- Centres the bell and propeller of a drone's direct-drive motor, and carries thrust to the bearings.
- Datum: lower face of the lower bearing; heights in mm.
- Two ball bearings, 10 bore, at 0–6 and 28–34. Their inner rings must slide on without force.
- Aluminium bell hub, 12 bore, at 35–41, to be held tight and pulled up by thrust.
- A wave spring, 10.3 bore, at 34–35, between upper bearing and bell, pushes the bell up and so preloads the bearings.
- Adapter and propeller, 10 bore, at 41–62. The adapter has a recess 14.5 across and 2.5 deep at its foot. A closed cap covers the propeller at 62.
- An M4 × 8 screw with a 1 mm washer holds the lower end.
- Load: 83 N of thrust and 40 N of bearing preload. Torque passes outside the shaft, from bell to propeller.
- Up to 5,100 rpm; damp, spray.
- 1,800 a year.

No drive torque passes through this shaft. What matters is that three diameters run true, and that a sliding fit in the bearings doesn't wear. I turn it from stainless 420, which resists the damp and hardens to 50 HRC, then grind the seats.

The bearing length is 9.99 mm, a sliding fit, so no press force passes the balls. The hub seat is 12.03 mm and presses into the bell. A 14 mm collar, 2 mm thick, sits on top of the hub and takes its upward pull; it hides in the adapter's recess. In a plain corner between seat and collar the grinding wheel would leave a radius, perhaps 0.3 mm, and hold the hub's edge off the collar by about as much. So the seat has a relief groove right under the collar, 1 mm wide and 0.2 mm deep, where the wheel runs out. Below it, 4.5 mm of full seat grips the hub.

Above it a 9.95 mm spigot centres adapter and propeller. The shaft is 61 mm long and ends 1 mm below the cap, so the cap clamps the propeller and not the shaft.

The lower end is tapped M4, 9 mm deep, for the 7 mm that the screw reaches in. Thrust and preload together put 123 N / 8.8 mm² = 14 MPa in that screw.

CAD program (CadQuery, mm):

```python
"""Motor shaft. Its lower end, at z = 1, is the brief's datum."""

import cadquery as cq

PITCH = {3: 0.5, 4: 0.7, 5: 0.8, 6: 1.0, 8: 1.25}
TAP_DRILL = {3: 2.5, 4: 3.3, 5: 4.2, 6: 5.0}
LEAD_IN = 0.5
BEARING_BORE = 10
BEARING_ZS = (1, 29)
JOURNAL_PLAY = 0.01
BELL_ROOF_Z = 36
HUB_TOP = 42
HUB_SEAT_D = 12
HUB_PRESS = 0.03
HUB_RELIEF = (1, 0.2)  # width and depth of the groove under the collar, where the grinding wheel runs out
SHAFT_COLLAR, SHAFT_TOP, SHAFT_TAP, SPIGOT_PLAY = (14, 2), 62, 9, 0.05
SHAFT_END = BEARING_ZS[0]
PROP_BORE = 10


def tapped(at, size, depth):
    """A blind thread, drilled three pitches deeper."""
    mouth = cq.Workplane("XY", origin=at)
    thread = mouth.circle(size / 2).extrude(depth)
    drill = mouth.circle(TAP_DRILL[size] / 2).extrude(depth + 3 * PITCH[size])
    return thread.union(drill)


def spin(profile):
    """Revolves a profile of (radius, z) about the z axis."""
    return cq.Workplane("XZ").polyline(profile).close().revolve(360, (0, 0, 0), (0, 1, 0))


JOURNAL_R = (BEARING_BORE - JOURNAL_PLAY) / 2
SHAFT = ((0, SHAFT_END), (JOURNAL_R - LEAD_IN, SHAFT_END), (JOURNAL_R, SHAFT_END + LEAD_IN), (JOURNAL_R, BELL_ROOF_Z),
         ((HUB_SEAT_D + HUB_PRESS) / 2 - 0.3, BELL_ROOF_Z), ((HUB_SEAT_D + HUB_PRESS) / 2, BELL_ROOF_Z + LEAD_IN), ((HUB_SEAT_D + HUB_PRESS) / 2, HUB_TOP - HUB_RELIEF[0]),
         ((HUB_SEAT_D + HUB_PRESS) / 2 - HUB_RELIEF[1], HUB_TOP - HUB_RELIEF[0]), ((HUB_SEAT_D + HUB_PRESS) / 2 - HUB_RELIEF[1], HUB_TOP),
         (SHAFT_COLLAR[0] / 2, HUB_TOP), (SHAFT_COLLAR[0] / 2, HUB_TOP + SHAFT_COLLAR[1]), ((PROP_BORE - SPIGOT_PLAY) / 2 + LEAD_IN, HUB_TOP + SHAFT_COLLAR[1]),
         ((PROP_BORE - SPIGOT_PLAY) / 2, HUB_TOP + SHAFT_COLLAR[1] + LEAD_IN), ((PROP_BORE - SPIGOT_PLAY) / 2, SHAFT_TOP - LEAD_IN),
         ((PROP_BORE - SPIGOT_PLAY) / 2 - LEAD_IN, SHAFT_TOP), (0, SHAFT_TOP))

result = spin(SHAFT).cut(tapped((0, 0, SHAFT_END), 4, SHAFT_TAP))
```
